While the grinder fills it, an espresso portafilter rests in this holder (60,000 a year), pushed in from the front. Measured from the bowl's axis and the deck's underside, three deck screws stand at radius 41 mm, at 45, 135 and 270° (90° is the back), and a ring lies between, its flange 1.5 mm thick with an 88.4 mm bore, its 18.5 mm skirt 92.5 mm inside. The 70 mm bowl narrows to 42 mm over its last 9 mm and must rest where that cone is 60 mm wide, 54 mm down; its lugs are 78.4 mm across, one of them at the back, 18 mm wide at radius 41. Behind it a 22 × 11 mm slide, centred 48.3 mm down, moves 1 mm on to a switch with screws 9.5 mm apart, 55 mm back, while hand and portafilter press 40 N on the front of the seat. The handle's weight would tip the bowl forward out of any seat that is open to the front; a rib on the grinder's chute, 22.6 mm down at the back and 0.7 mm over the resting basket's rim, holds it down.

One injection moulding in ABS can hold the bowl, the slide and the switch. It is a shell 90.6 mm across at the top, where it pinches the ring's flange against the deck.

Below 18.5 mm the front is open. The mouth is 81 mm wide, 1.3 mm a side more than the lugs. The seat is a 3 mm ledge with a slot 60 mm wide, open to the front. The bowl's cone rests on the slot's edge, and whatever hangs under the bowl passes through.

The 40 N comes on the ledge's front tips, so two wings reach 11 mm below it there. Two ribs stand 3 mm either side of the rear lug and keep the bowl from twisting far.

The rear screw bosses run down to the ledge; the front one ends above the mouth. A framed window of 22.4 × 11.4 mm guides the slide, and a shelf behind it carries the switch.

The model, in FreeCAD:

```python
"""Cradle."""

import FreeCAD as App
import Part
from FreeCAD import Vector
from math import atan2, cos, degrees, radians, sin, tan

THICK = 3
DRAFT = 0.6
BOSS = 7.5
PILOT = 2.8
UP = Vector(0, 0, 1)


def pair(x, y):
    return [(-x, y), (x, y)]


def around(r, angles):
    return [(r * cos(radians(a)), r * sin(radians(a))) for a in angles]


TRIM_H = 18.5
TRIM_T = 1.5
CRADLE_R, LEDGE_Z = 45.3, -54
CRADLE_SCREWS = around(41, (45, 135, 270))
DOSE_SWITCH = Vector(0, 55, LEDGE_Z)  # on the cradle
SWITCH_HOLES = pair(4.75, 0)


def polygon(points):
    return Part.makePolygon(points + points[:1])


def turned(*corners):
    """Revolves an (r, z) outline about z."""
    outline = polygon([Vector(r, 0, z) for r, z in corners])
    return Part.Face(outline).revolve(Vector(0, 0, 0), UP, 360)


def across(*corners):
    """Extrudes a (y, z) outline 50 to either side."""
    outline = polygon([Vector(-50, y, z) for y, z in corners])
    return Part.Face(outline).extrude(Vector(100, 0, 0))


def placed(shape, spots):
    return Part.makeCompound([shape.translated(Vector(x, y, 0)) for x, y in spots])


def post(spots, d, z0, z1, draft=DRAFT):
    """Round bosses or cores, d across at z0 and drafted toward z1."""
    h = abs(z1 - z0)
    start, way = Vector(0, 0, z0), Vector(0, 0, z1 - z0)
    if draft:
        shape = Part.makeCone(d / 2, d / 2 - h * tan(radians(draft)), h, start, way)
    else:
        shape = Part.makeCylinder(d / 2, h, start, way)
    return placed(shape, spots)


def bore(spots, d, z0, z1):
    return post(spots, d, z0, z1, 0)


def pilot(spots, mouth, end):
    """Cored holes for the tapping screws."""
    return post(spots, PILOT, mouth, end)


def sharp_block(w, l, z0, z1, inset):
    ends = []
    for x, y, z in [(w / 2, l / 2, z0), (w / 2 - inset, l / 2 - inset, z1)]:
        ends.append(polygon([Vector(-x, -y, z), Vector(x, -y, z), Vector(x, y, z), Vector(-x, y, z)]))
    return Part.makeLoft(ends, True, True)


def round_block(w, l, z0, z1, r, inset):
    """The corner radius is r at z0 and shrinks by the inset toward z1."""
    x, y = w / 2 - r, l / 2 - r
    faces, slants = [], []
    rim0, rim1 = [], []

    # corners
    for cx, cy, a in [(x, y, 0), (-x, y, 90), (-x, -y, 180), (x, -y, 270)]:
        c0, c1 = Vector(cx, cy, z0), Vector(cx, cy, z1)
        for angle in (a, a + 90):
            out = Vector(cos(radians(angle)), sin(radians(angle)), 0)
            slants.append((c0 + out * r, c1 + out * (r - inset)))
        faces.append(Part.makeLine(*slants[-2]).revolve(c0, UP, 90))
        rim0.append(Part.makeCircle(r, c0, UP, a, a + 90))
        rim1.append(Part.makeCircle(r - inset, c1, UP, a, a + 90))

    # flat sides
    for i in (1, 3, 5, 7):
        (a0, a1), (b0, b1) = slants[i], slants[(i + 1) % 8]
        faces.append(Part.Face(polygon([a0, b0, b1, a1])))
        rim0.append(Part.makeLine(a0, b0))
        rim1.append(Part.makeLine(a1, b1))

    # ends
    for rim in (rim0, rim1):
        faces.append(Part.Face(Part.Wire(Part.sortEdges(rim)[0])))

    skin = Part.makeCompound(faces)
    skin.sewShape()
    return Part.makeSolid(skin.Shells[0])


def block(spots, w, l, z0, z1, r=0, draft=DRAFT):
    """Ribs, pads or pockets, w by l at z0 and drafted toward z1."""
    inset = abs(z1 - z0) * tan(radians(draft))
    if r:
        shape = round_block(w, l, z0, z1, r, inset)
    else:
        shape = sharp_block(w, l, z0, z1, inset)
    return placed(shape, spots)


CRADLE_WINDOW = 22.4, 11.4
CRADLE_ROOM = [(0, LEDGE_Z), (39, LEDGE_Z), (42.4, -TRIM_H), (42.6, -TRIM_T), (0, -TRIM_T)]


def cradle_mouth():
    """It is 81 wide where the portafilter's lugs, 78.4 across, pass."""
    return across((-80, 1 - TRIM_H), (-8, -TRIM_H), (-8, LEDGE_Z), (-80, LEDGE_Z - 1))


def cradle_flutes():
    """They core out the rear bosses."""
    flute = block([(3, 0)], 10, 4.4, LEDGE_Z - 11, -TRIM_H, 2.1)
    flutes = []
    for x, y in CRADLE_SCREWS[:2]:
        flutes.append(flute.rotated(Vector(0, 0, 0), UP, degrees(atan2(y, x))).translated(Vector(x, y, 0)))
    return Part.makeCompound(flutes)


skin = [(0, LEDGE_Z - THICK), (37.6, LEDGE_Z - THICK), (37.8, LEDGE_Z - 11), (40, LEDGE_Z - 11), (41.6, LEDGE_Z), (CRADLE_R - 0.3, -TRIM_H), (CRADLE_R, -TRIM_T), (0, -TRIM_T)]

# the wings' lower edges rise toward the back
below_wings = across(
    (-50, LEDGE_Z), (-24, LEDGE_Z), (-23.8, LEDGE_Z - 11), (-8, LEDGE_Z - 11),
    (34, LEDGE_Z - THICK), (50, LEDGE_Z - THICK), (50, -70), (-50, -70),
)

cradle = (
    turned(*skin)
    .cut(turned(*CRADLE_ROOM))
    .fuse(post(CRADLE_SCREWS[:2], BOSS + 1, LEDGE_Z, -TRIM_T))
    .fuse(block(pair(13.5, 39.5), 2.4, 8, LEDGE_Z, -TRIM_T))  # ribs beside the portafilter's rear lug
    .common(turned(*skin))
    .cut(below_wings)
    .fuse(block(pair(33.5, -22.5), 7, 3, LEDGE_Z, LEDGE_Z - 11))  # tips of the ledge
    .cut(block([(0, -20)], 60, 100, LEDGE_Z, LEDGE_Z - THICK - 0.1, 29.9, 0))
    .fuse(post(CRADLE_SCREWS[2:], BOSS, -TRIM_H, -TRIM_T))
    .cut(cradle_mouth())
    .cut(pilot(CRADLE_SCREWS, -TRIM_T, 2.5 - TRIM_H))
    .cut(cradle_flutes())
    .fuse(block([(0, 40.5)], 27, 7, LEDGE_Z, LEDGE_Z + 14, draft=0))  # frame round the actuator
    .fuse(block([(0, 49)], 27, 20, LEDGE_Z, LEDGE_Z - THICK))  # shelf for the microswitch
    .cut(block([(0, 41)], CRADLE_WINDOW[0], 12, LEDGE_Z, LEDGE_Z + CRADLE_WINDOW[1], draft=0))
    .fuse(block([(0, 0)], 15, 5.4, -THICK, -7, 2.6).translated(DOSE_SWITCH))
    .cut(bore(SWITCH_HOLES, 1.7, 0, -7).translated(DOSE_SWITCH))
    .removeSplitter()
)

result = cradle
Part.show(result)
```
